- Leads a flat three-core cable out of a servo's case and keeps a 10 N tug off its solder joints.
- Datum: the case's outer face at the cable's centre; depths count inward.
- Cable: 3.3 x 1.1 mm, flat.
- Opening: 2.2 mm high, 4.15 mm wide at the bottom and 4.38 mm at the top. The wall is 0.9 mm thick. The grommet is laid in from above, and the case then closes the top.
- Behind the wall there is a pocket 6.1 mm wide, reaching 1.95 mm above and below the cable's centre. A circuit board begins at a depth of 2.0 mm, and the cable's cores are soldered on top of it at 3.9 mm.
- Outside, 1.0 mm is free in the mounting cut-out when the servo is pushed to its other end.
- Grease inside, air from -20 to 60 °C.
- Annual quantity 60,000.

It has to squeeze into a tapered opening and grip a soft cable, so it is rubber. NBR stands the grease.

The neck is 4.4 x 2.2 mm and 0.9 mm long. It is slightly wider than the opening, so the sloping sides wedge it. Behind the wall a flange stands out by 0.8 mm all round and is 1.0 mm thick. It takes the tug in bearing against the wall, and ends 0.1 mm short of the board. It bears at both sides and below, on about 9.5 mm², so 10 N presses it with 1.1 MPa. At a modulus of some 5 MPa the rubber gives by 0.2 mm, and more as it shears. Cores soldered taut over the 2.0 mm from flange to pads would take the tug before the flange does. The grommet alone therefore doesn't keep it off the joints: the cores need 1 mm of slack. In 2.0 mm they have no room for it, as a core 1.1 mm thick would have to bend to a radius of 0.5 mm. So the pads must move 3 mm further in, to a depth of 6.9 mm, and the cores must be left 6.0 mm long over the 5.0 mm from flange to pads. They then bow up above the board by 1.4 mm, at a radius of 1.5 mm.

The cable's slot is 3.0 x 0.8 mm, 0.15 mm smaller than the cable on every side. Grip alone could creep, so the cable is also bonded in.

Outside, a collar overlaps the opening's edge by at least 0.35 mm along its sides and 0.17 mm at its corners, and tapers off over 0.8 mm. That eases the cable's bend and still fits the free millimetre. The mould parts along the cable, and a slide forms the slot.

The part in FreeCAD (millimetres):

```python
"""Grommet. Along z, which points out of the case; z = 0 is the case's outside, and x is the lead's width."""

import math

import FreeCAD as App
import Part
from FreeCAD import Vector

BODY_L = 22.8
BASE_H, CASE_H = 4.2, 11.3  # bottom cover and middle case
COVER_Z = BASE_H + CASE_H
REBATE_DEPTH = 0.85
DECK_Z = COVER_Z - REBATE_DEPTH
MOTOR_L = 12
BOARD_T = 0.8
INSULATOR_T = 0.1
BOARD_Z = DECK_Z - MOTOR_L - INSULATOR_T - BOARD_T
WIRE_D = 1.1  # 26 AWG, three cores side by side
LEAD_Z = BOARD_Z + BOARD_T + WIRE_D / 2
GROMMET_W, GROMMET_H, GROMMET_NECK_L = 4.4, 2 * (BASE_H - LEAD_Z), 0.9
LEAD_GRIP = 0.15  # the grommet's slot is so much smaller than the lead all round, and is bonded on it
GROMMET_FLANGE, GROMMET_FLANGE_T = 0.8, 1  # catches behind the wall at both sides and below
GROMMET_COLLAR, GROMMET_SLEEVE_L = 0.35, 0.8


def rounded_rectangle(width, height, radius, z):
    x, y = width / 2 - radius, height / 2 - radius
    centres = [(x, y), (-x, y), (-x, -y), (x, -y)]
    arcs = [
        Part.makeCircle(radius, Vector(cx, cy, z), Vector(0, 0, 1), 90 * i, 90 * (i + 1))
        for i, (cx, cy) in enumerate(centres)
    ]
    edges = []
    for i, arc in enumerate(arcs):
        following = arcs[(i + 1) % 4]
        edges += [arc, Part.makeLine(arc.Vertexes[-1].Point, following.Vertexes[0].Point)]
    return Part.Wire(edges)


def lead_slot():
    r = WIRE_D / 2 - LEAD_GRIP
    x = (3 * WIRE_D - 2 * LEAD_GRIP) / 2 - r
    return Part.Face(Part.Wire([
        Part.makeLine(Vector(-x, -r, 0), Vector(x, -r, 0)),
        Part.Arc(Vector(x, -r, 0), Vector(x + r, 0, 0), Vector(x, r, 0)).toShape(),
        Part.makeLine(Vector(x, r, 0), Vector(-x, r, 0)),
        Part.Arc(Vector(-x, r, 0), Vector(-x - r, 0, 0), Vector(-x, -r, 0)).toShape(),
    ]))


neck = Part.makeBox(
    GROMMET_W, GROMMET_H, GROMMET_NECK_L, Vector(-GROMMET_W / 2, -GROMMET_H / 2, -GROMMET_NECK_L)
)

flange = Part.Face(
    rounded_rectangle(GROMMET_W + 2 * GROMMET_FLANGE, GROMMET_H + 2 * GROMMET_FLANGE, 0.5, -GROMMET_NECK_L)
).extrude(Vector(0, 0, -GROMMET_FLANGE_T))

collar_w, collar_h, collar_r = GROMMET_W + 2 * GROMMET_COLLAR, GROMMET_H + 2 * GROMMET_COLLAR, 0.8
inset = GROMMET_SLEEVE_L * math.tan(math.radians(12))
sleeve = Part.makeLoft(
    [
        rounded_rectangle(collar_w, collar_h, collar_r, 0),
        rounded_rectangle(collar_w - 2 * inset, collar_h - 2 * inset, collar_r - inset, GROMMET_SLEEVE_L),
    ],
    True,
    True,
)

slot = lead_slot().translated(Vector(0, 0, -BODY_L)).extrude(Vector(0, 0, 2 * BODY_L))

grommet = neck.multiFuse([flange, sleeve]).removeSplitter().cut(slot)

result = grommet
Part.show(result)
```
